This is the body of the brush roller under a robot vacuum, turning at 1,200 rpm, anticlockwise seen from its driven end, in a tunnel of 21 mm radius. Two ABS end pieces close it, with flanges 159 mm apart and spigots 14.25 mm across and 4.5 mm long; they are joined for good, and one of them drives the core with up to 0.3 N m. It holds bought bristle tufts, each folded over a staple that needs a hole 1.8 mm across and about 2.4 mm deep, and trimmed to 40 mm over the brush. Guard wires cross the roller 28 mm to either side of its middle, 12.3 mm clear of its axis, and neither tufts nor core may strike them. The dirt inlet is 60 mm wide and lies near the middle. We need 300,000 a year.

Dirt has to move toward the middle, so the tufts stand in four rows that twist 120° from the middle to each end, as chevrons whose ends lead as the roller turns. The twist also spreads their strokes, so the torque never drops to nothing, as it would between straight rows. But the rows stand only 90° apart and so overlap, and on a hard floor the torque still rises and falls about twofold, four times a turn. At a pitch of 4.4 mm, and with one place per row left out under each wire, that makes 128 tufts.

I injection mould the core in ABS, which takes staples and welds to the ABS ends. The holes point all round, so they are drilled afterwards on the tufting machine.

Between the rows, ridges rise from 9 to 11.2 mm radius, which leaves 1.1 mm to the guard wires. The section stays convex, so a mould whose parting line follows the widest points along the length releases it at every angle of twist.

Two tapered bores, 11 mm at the ends, core it out and leave a 2 mm wall in the middle. Along the rows the plastic is 3.5 mm thick near the ends, and at least 0.5 mm remains under each drill point. Under the ridges it is 5.7 mm thick near the ends and 6.4 mm by the middle, which is much for ABS: the ridges will sink somewhat, and they set the cooling time. The end seats are 14.2 mm, a light press for the spigots before welding.

Both ends would otherwise be alike, and a core welded to its drive end the wrong way round would sweep dirt away from the inlet. So the driven end has a moulded mark: a dimple 1.5 mm across and 0.3 mm deep in the end face of one ridge. It has to be looked for before welding, as the flange then covers it.

The part in CadQuery (millimetres):

```python
"""Roller core, drawn about its own middle, with z along its axis toward the driven end. ROLLER_X and WIRES are measured from the robot's middle."""

import math
import cadquery as cq

SIDES = (1, -1)  # left, right
DRAFT = 0.6
ROLLER_X = -5
ROLLER_L = 159
CORE_R = 9
RIDGE_R = 11.2
TWIST = 120
ROWS = 4
TUFT_PITCH, TUFT_HOLE, TUFT_DEPTH = 4.4, 1.8, 2.4  # each tuft is held by its staple, whose ends cut into the wall of the hole
CORE_BORE = 11
END_BORE = 14.2
END_L = 4.5
MARK_D, MARK_DEPTH = 1.5, 0.3  # a dimple that tells the driven end
WIRES = (-33, 23)


def polar(r, angle, centre=(0, 0)):
    return centre[0] + r * math.cos(math.radians(angle)), centre[1] + r * math.sin(math.radians(angle))


TUFT_Z = [z for k in range(17) if abs((z := TUFT_PITCH * (k + 0.5)) - (WIRES[1] - ROLLER_X)) > 3]  # none under the guard's wires
TUFTS = [
    cq.Location((0, 0, s * z), (0, 0, 1), 360 * k / ROWS + TWIST * z / (ROLLER_L / 2))
    for k in range(ROWS)
    for z in TUFT_Z
    for s in SIDES
]


def ridged_section():
    """The core's circle with rounded ridges, joined by tangent flanks."""
    flank = math.degrees(math.acos((CORE_R - 1) / (RIDGE_R - 1)))
    section = cq.Workplane("XY").moveTo(*polar(CORE_R, flank - 180 / ROWS))
    for k in range(ROWS):
        ridge = 360 * (k + 0.5) / ROWS
        tip = polar(RIDGE_R - 1, ridge)
        section = (
            section.threePointArc(polar(CORE_R, 360 * k / ROWS), polar(CORE_R, ridge - flank))
            .lineTo(*polar(1, ridge - flank, tip))
            .threePointArc(polar(RIDGE_R, ridge), polar(1, ridge + flank, tip))
            .lineTo(*polar(CORE_R, ridge + flank))
        )
    return section.close()


def core_bore():
    """The drafted bore and the end bore of the driven half."""
    step = ROLLER_L / 2 - END_L - 0.3
    inner_r = CORE_BORE / 2 - (step - 1) * math.tan(math.radians(0.55))
    return (
        cq.Workplane("XZ")
        .polyline([
            (0, 1),
            (inner_r, 1),
            (CORE_BORE / 2, step),
            (END_BORE / 2, step),
            (END_BORE / 2, ROLLER_L / 2 + 30),
            (0, ROLLER_L / 2 + 30),
        ])
        .close()
        .revolve(360, (0, 0, 0), (0, 1, 0))
    )


def roller_blank():
    # twisted both ways from the roller's middle
    half = ridged_section().twistExtrude(ROLLER_L / 2, TWIST)
    bore = core_bore()
    return half.union(half.mirror("XY")).cut(bore).cut(bore.mirror("XY"))


r, floor = TUFT_HOLE / 2, CORE_R - TUFT_DEPTH
hole = (
    cq.Workplane("XY")
    .polyline([(floor - 0.6 * r, 0), (floor, r), (RIDGE_R, r), (RIDGE_R, 0)])
    .close()
    .revolve(360, (0, 0, 0), (1, 0, 0))
    .val()
)
holes = cq.Workplane("XY").pushPoints(TUFTS).eachpoint(lambda place: hole.moved(place))

mark_at = polar((END_BORE / 2 + RIDGE_R) / 2, 180 / ROWS + TWIST)  # in the end face of the first ridge
mark = cq.Solid.makeCone(
    MARK_D / 2,
    MARK_D / 2 + (MARK_DEPTH + 1) * math.tan(math.radians(DRAFT)),
    MARK_DEPTH + 1,
    pnt=cq.Vector(*mark_at, ROLLER_L / 2 - MARK_DEPTH),
)

result = roller_blank().cut(holes).cut(cq.Workplane(obj=mark))
```
